- Carries a drone's tilting camera head and its servo; 60,000 a year.
- Datum: the tilt axis at the head's middle.
- Head: left trunnion 3.4 mm diameter, ending 13.7 mm left. As it tilts, the head reaches 7.8 mm behind the axis.
- Servo: 14 mm long across the aircraft, from 6.4 mm left to 7.6 mm right, section 6.4 × 13.5 mm. Output to the right, 12.8 mm behind and 2.4 mm below the axis, geared to the head. Torque 15 mN·m.
- The servo's lead leaves upward, 10 mm left, with a 5.4 × 1.4 mm plug.
- A right-hand side plate with the other trunnion's bearing bolts on 9.1 mm right of the middle by two 1.4 mm screws, 18.2 mm behind, 6.9 mm above and 6.6 mm below.
- Rubber dampers with 2.8 mm necks, gripping 1.0 mm plate 5.8 mm up, hang it 18.4 mm left, 2.8 mm ahead and 5.0 mm behind.
- Body wall 21.5 mm behind the axis; underside of the nose floor 10.1 mm above it.

Gear centres decide this part. Left trunnion bearing and servo pocket sit in one ABS moulding, 13.0 mm apart; the side plate must keep that spacing at the right.

The left side is a shallow tray with a 1.0 mm web. A 5.8 mm boss on it has a blind 3.6 mm bore for the trunnion, 2.7 mm deep. From the web a sleeve with walls of at least 1.0 mm runs 23.1 mm across behind the head and clears its sweep. The servo slides in from the right until it meets a rib at its left end. The pocket's draft alone would leave it 0.20 mm of play a side at its output end, and the gears could bind or run slack: 0.2 mm closer takes up 0.15 mm of backlash, and the pair has only 0.12 mm. So the pocket's four walls carry six lengthwise ribs without draft, 0.8 mm wide, rising from nothing at the servo's left end to 0.17 mm at its output end. They leave 0.03 mm a side; even with the servo askew in that, the pinion comes only about 0.04 mm closer, which takes up 0.03 mm. Toward the mouth the ribs slope away, to let the servo in.

Two bosses along the sleeve take the side plate's screws. The mould opens across the aircraft, so sleeve and bosses taper that way. The lead's opening, 6.4 × 2.4 mm, leaves 0.5 mm round the plug. A 1.0 mm lug with two 2.8 mm holes takes the dampers. Opening and holes run upright, so slides form them.

The model, in CadQuery:

```python
"""Camera bracket."""

import math
import cadquery as cq

WALL = 1.2  # shells
THIN = 1.0  # covers, ribs and small cases
DRAFT = math.tan(math.radians(0.7))
COVE = 0.6  # inside corners between walls
SMALL_SCREW = 1.4
PILOT = 0.8  # of the screw's diameter
SMALL_BOSS = 3.0
TRUNNION = 3.4
CHEEK_X = (11.3, 14.0, 15.0, 15.5)  # inner edge, the web's two faces, outer edge
CHEEK_PARTING = 14.5
CHEEK = [(-6.2, -8.5, 6.3), (20.1, -8.5, 1.5), (20.1, 9.2, 1.5), (8.0, 9.2, 1), (6.0, 6.8, 1), (-6.2, 6.8, 3)]  # y, z
MODULE, SECTOR_TEETH, PINION_TEETH = 0.5, 34, 18
MESH = -10.6  # degrees from +y to the servo's axis
CENTRES = MODULE * (SECTOR_TEETH + PINION_TEETH) / 2
SERVO_AXIS = (CENTRES * math.cos(math.radians(MESH)), CENTRES * math.sin(math.radians(MESH)))
SERVO = (6.4, 13.5)
SERVO_X = (-7.6, 6.4)
SERVO_PLAY = 0.03  # a side, in its pocket
SERVO_PLUG, SERVO_LEAD_X, PLUG_ROOM = (5.4, 1.4), 10.0, 0.5  # its JST SUR plug of 5 ways, where that leaves the sleeve, and the room round it
SLEEVE_END = -9.1
BRACKET_SCREWS = [(18.2, 6.9), (18.2, -6.6)]  # y, z
DAMPER_X, DAMPER_Y, LUG_Z = 18.4, (-2.8, 5.0), (5.8, 6.8)
DAMPER_NECK = 2.8


def oblong(y0, y1, z0, z1, radius=0):
    (y0, y1), (z0, z1) = sorted((y0, y1)), sorted((z0, z1))
    return [(y0, z0, radius), (y1, z0, radius), (y1, z1, radius), (y0, z1, radius)]


def outline(corners, x, inset=0):
    """A wire through corners (y, z, radius), anticlockwise, set in by inset, at x."""
    points = [cq.Vector(x, y, z) for y, z, _ in corners]
    ways = [(b - a).normalized() for a, b in zip(points, points[1:] + points[:1])]
    bends = []
    for k, (_, _, radius) in enumerate(corners):
        a, b = ways[k - 1], ways[k]
        turn = math.atan2(a.cross(b).x, a.dot(b))
        inward = cq.Vector(0, -a.z - b.z, a.y + b.y).normalized()
        tip = points[k] + inward * (inset / math.cos(turn / 2))
        r = radius and max(radius - inset * math.copysign(1, turn), 0.2)
        reach, rise = r * abs(math.tan(turn / 2)), math.copysign(r / math.cos(turn / 2) - r, turn)
        bends.append([tip - a * reach, tip + inward * rise, tip + b * reach])
    edges = []
    for corner, bend, following in zip(corners, bends, bends[1:] + bends[:1]):
        if corner[2]:
            edges.append(cq.Edge.makeThreePointArc(*bend))
        edges.append(cq.Edge.makeLine(bend[2], following[0]))
    return cq.Wire.assembleEdges(edges)


def tapered(corners, *levels):
    """The outline lofted through levels (x, inset)."""
    return cq.Workplane(obj=cq.Solid.makeLoft([outline(corners, *level) for level in levels], True))


def prism(corners, x0, x1, inset=0):
    return cq.Workplane(obj=cq.Solid.extrudeLinear(outline(corners, x0, inset), [], cq.Vector(x1 - x0, 0, 0)))


def drafted(corners, root, tip, inset=0):
    """The outline at its root, narrowing toward its tip by the draft."""
    return tapered(corners, (root, inset), (tip, inset + DRAFT * abs(tip - root)))


def rib(y0, y1, z0, z1, root, tip):
    """A rib of that size at its tip."""
    return drafted(oblong(y0, y1, z0, z1), root, tip, -DRAFT * abs(tip - root))


def rod(y, z, x0, x1, d0, d1=None):
    """A cylinder, or a cone from d0 at x0 to d1 at x1."""
    foot = cq.Plane(origin=(x0, y, z), xDir=(0, 1, 0), normal=(math.copysign(1, x1 - x0), 0, 0))
    if d1 is None:
        solid = cq.Solid.makeCylinder(d0 / 2, abs(x1 - x0))
    else:
        solid = cq.Solid.makeCone(d0 / 2, d1 / 2, abs(x1 - x0))
    return cq.Workplane(obj=solid.moved(cq.Location(foot)))


def boss(y, z, root, tip, d):
    """A round boss of diameter d at its tip."""
    return rod(y, z, root, tip, d + 2 * DRAFT * abs(tip - root), d)


def bore(y, z, mouth, floor, d, lead=0.25):
    """A hole with a lead-in at its mouth; a deep one has draft about its mean size."""
    depth = abs(floor - mouth)
    sizes = (d + DRAFT * depth, d - DRAFT * depth) if depth > 4 else (d, None)
    lead_in = rod(y, z, mouth, mouth + math.copysign(lead + 0.1, floor - mouth), d + 2 * lead, d - 0.2)
    return rod(y, z, mouth, floor, *sizes).union(lead_in)


def coved(room, radius=COVE):
    """A room with the edges of its furthest face along x rounded."""
    return room.faces(">X").edges().fillet(radius)


def eased(corners, radius):
    """The outline with no corner sharper than that."""
    return [(y, z, max(r, radius)) for y, z, r in corners]


def footed(feature, radius=COVE):
    """A boss or rib with its root rounded into the flat wall that lies at its +x end."""
    root = feature.faces(">X").val().Center()
    wall = cq.Workplane("YZ", origin=root.toTuple()).rect(200, 200).extrude(1)
    whole = feature.union(wall)
    joint = whole.faces().filter(lambda face: len(face.innerWires()) > 0).val().innerWires()[0]
    return whole.newObject(joint.Edges()).fillet(radius).cut(wall)


SERVO_PLAN = oblong(-SERVO[0] / 2, SERVO[0] / 2, -SERVO[0] / 2, SERVO[1] - SERVO[0] / 2, 0.6)


def cheek():
    """A side plate of the camera bracket: a shallow tray with the trunnion's bearing and the dampers' lug."""
    inner, web, face, outer = CHEEK_X
    lug = (
        cq.Workplane("XY", origin=(0, 0, 5))
        .polyline([
            (14.6, DAMPER_Y[0] - 2.4),
            (DAMPER_X + 2.6, DAMPER_Y[0] - 2.3),
            (DAMPER_X + 2.6, DAMPER_Y[1] + 2.3),
            (14.6, DAMPER_Y[1] + 2.4),
        ])
        .close()
        .extrude(3)
        .edges("|Z").edges(">X").fillet(2)
        .intersect(tapered(oblong(-20, 20, *LUG_Z), (14.6, -0.04), (21, 0.04)))
    )
    necks = (
        cq.Workplane("XY", origin=(0, 0, 5))
        .pushPoints([(DAMPER_X, y) for y in DAMPER_Y])
        .circle(DAMPER_NECK / 2)
        .extrude(3)
    )
    return (
        tapered(CHEEK, (inner, 0.05), (CHEEK_PARTING, 0), (15.2, 0.01), (outer, 0.25))
        .cut(coved(drafted(eased(CHEEK, 2), inner, web, WALL)))
        .cut(prism(CHEEK, face, outer, 0.7))
        .union(footed(boss(0, 0, web, inner, 5.8)))
        .cut(bore(0, 0, inner, web, TRUNNION + 0.2))
        .union(lug)
        .cut(necks)
    )


def servo_lead_hole(top=12):
    width, height = (size + 2 * PLUG_ROOM for size in SERVO_PLUG)
    bottom = SERVO_AXIS[1] + 9.5
    return (
        cq.Workplane("XY", origin=(SERVO_LEAD_X, SERVO_AXIS[0], bottom))
        .rect(width, height)
        .extrude(top - bottom)
        .edges("|Z").fillet(0.8)
    )


pocket = [(y + SERVO_AXIS[0], z + SERVO_AXIS[1], r) for y, z, r in SERVO_PLAN]
web, depth = CHEEK_X[1], CHEEK_X[1] - SLEEVE_END
at_servo = DRAFT * (SERVO_X[1] - SLEEVE_END) + SERVO_PLAY
(front, low, _), (back, top, _) = pocket[::2]
guides = [oblong(y + s * SERVO_PLAY, y + s * 0.7, z - 0.4, z + 0.4) for y, s in ((front, -1), (back, 1)) for z in (SERVO_AXIS[1], SERVO_AXIS[1] + 7)]
guides += [oblong(SERVO_AXIS[0] - 0.4, SERVO_AXIS[0] + 0.4, z + s * SERVO_PLAY, z + s * 0.7) for z, s in ((low, -1), (top, 1))]

sleeve = drafted(pocket, web, SLEEVE_END, -at_servo - THIN - DRAFT * depth)
sleeve_foot = footed(sleeve).intersect(prism(CHEEK, CHEEK_X[0], web, WALL / 2))
bracket = cheek().union(cq.Workplane().add(sleeve).add(sleeve_foot))
for y, z in BRACKET_SCREWS:
    bracket = bracket.union(boss(y, z, web, SLEEVE_END, SMALL_BOSS - 0.2))
for y, z in BRACKET_SCREWS:
    bracket = bracket.union(rib(y - 2.8, y, z - 1.3, z + 1.3, web, SLEEVE_END))
bracket = bracket.cut(coved(drafted(pocket, SLEEVE_END, web, -at_servo), COVE - 0.1))
for guide in guides:  # without draft along the servo, they hold the gears' centres
    bracket = bracket.union(tapered(guide, (SLEEVE_END, 0.25), (SERVO_X[0], 0), (web, 0)))
bracket = bracket.union(rib(SERVO_AXIS[0] - 3.6, SERVO_AXIS[0] + 3.6, SERVO_AXIS[1] + 2.4, SERVO_AXIS[1] + 3.4, web, SERVO_X[1]))  # the servo's seat
for y, z in BRACKET_SCREWS:
    bracket = bracket.cut(bore(y, z, SLEEVE_END, SLEEVE_END + 6, PILOT * SMALL_SCREW))
bracket = bracket.cut(servo_lead_hole())

result = bracket
```
